- Job: a mounting deck for sensors at the rear of a truck's overhead guard.
- Datum, in the roof's plane: x from the steering axis, forward positive; y from the centreline.
- It rests on the guard's rim, 10 mm thick, whose outer line is an arc of 1,100 mm radius through x -210. In front it rests on a cross bar from x -45 to -35. It is welded to both.
- Three units stand on it: a camera at (-145, 0), a marker light at (-85, -370) and an overhead sensor at (-105, 300).
- Each unit weighs up to 0.8 kg and has an 8 mm foot with two M4 x 12 screws, 38 mm to either side in y.
- Each cable goes straight down, through a bush for a 24 mm hole.
- Mechanics put their hands on it; 200 a year.

The three units are light, so the plate's thickness follows from their screws. An M4 x 12 screw through an 8 mm foot leaves 4 mm, so I use 4 mm S235 and tap it, which gives one diameter of thread. No nuts are needed under the roof.

It is one flat laser cutting. The rear edge follows the rim 5 mm inside its outer line, and the front edge ends at x -40, halfway across the bar. On both sides half the supporting edge stays bare as a land for the fillet weld. The plate is 1,040 mm wide, which takes in all three units. Each gets a 24 mm hole on its axis for the cable's bush. The outer edges are broken by 0.3 mm before welding, for the mechanics' hands.

The part in CadQuery (millimetres):

```python
"""Roof plate."""

import math
import cadquery as cq

HALF = 617
REAR = -210
REAR_R = 1100
CORNER_R = 200
EDGE_BREAK = 0.3  # on the cut edges of plates that a hand meets
ROOF_BAR_X = -45
CAMERA, WORK_LAMP, TOP_SENSOR = (-145, 0), (-85, -370), (-105, 300)
ROOF_UNIT_SCREWS = [(0, -38), (0, 38)]
LAND = 16  # a flat where the rolls are reset
REAR_TURN = math.asin((HALF - CORNER_R) / math.hypot(REAR_R - CORNER_R, LAND)) - math.atan2(LAND, REAR_R - CORNER_R)

INSET = 5
THICKNESS = 4
SIDE = 520
FRONT = ROOF_BAR_X + 5


def moved(points, du=0, dv=0):
    return [(u + du, v + dv) for u, v in points]


rear_r, corner_r = REAR_R - INSET, CORNER_R - INSET
sin, cos = math.sin(REAR_TURN), math.cos(REAR_TURN)

# The land lies between the rear arc and the corner arc
x0, y0 = REAR + REAR_R - rear_r * cos, rear_r * sin
x1, y1 = x0 + LAND * sin, y0 + LAND * cos

# The corner arc runs from the land to the straight side
corner_x, corner_y = x1 + corner_r * cos, HALF - CORNER_R
side_turn = math.asin((SIDE - corner_y) / corner_r)
mid_turn = (REAR_TURN + side_turn) / 2
xm, ym = corner_x - corner_r * math.cos(mid_turn), corner_y + corner_r * math.sin(mid_turn)
x2 = corner_x - corner_r * math.cos(side_turn)

units = (CAMERA, WORK_LAMP, TOP_SENSOR)
screws = [p for unit in units for p in moved(ROOF_UNIT_SCREWS, *unit)]

result = (
    cq.Workplane("XY")
    .moveTo(x0, -y0)
    .threePointArc((REAR + INSET, 0), (x0, y0))
    .lineTo(x1, y1)
    .threePointArc((xm, ym), (x2, SIDE))
    .lineTo(FRONT, SIDE)
    .lineTo(FRONT, -SIDE)
    .lineTo(x2, -SIDE)
    .threePointArc((xm, -ym), (x1, -y1))
    .close()
    .extrude(THICKNESS)
    .faces("|Z")
    .edges()
    .chamfer(EDGE_BREAK)
    .faces(">Z")
    .workplane(origin=(0, 0, 0))
    .pushPoints(units)
    .hole(24)
    .pushPoints(screws)
    .hole(4)
)
```
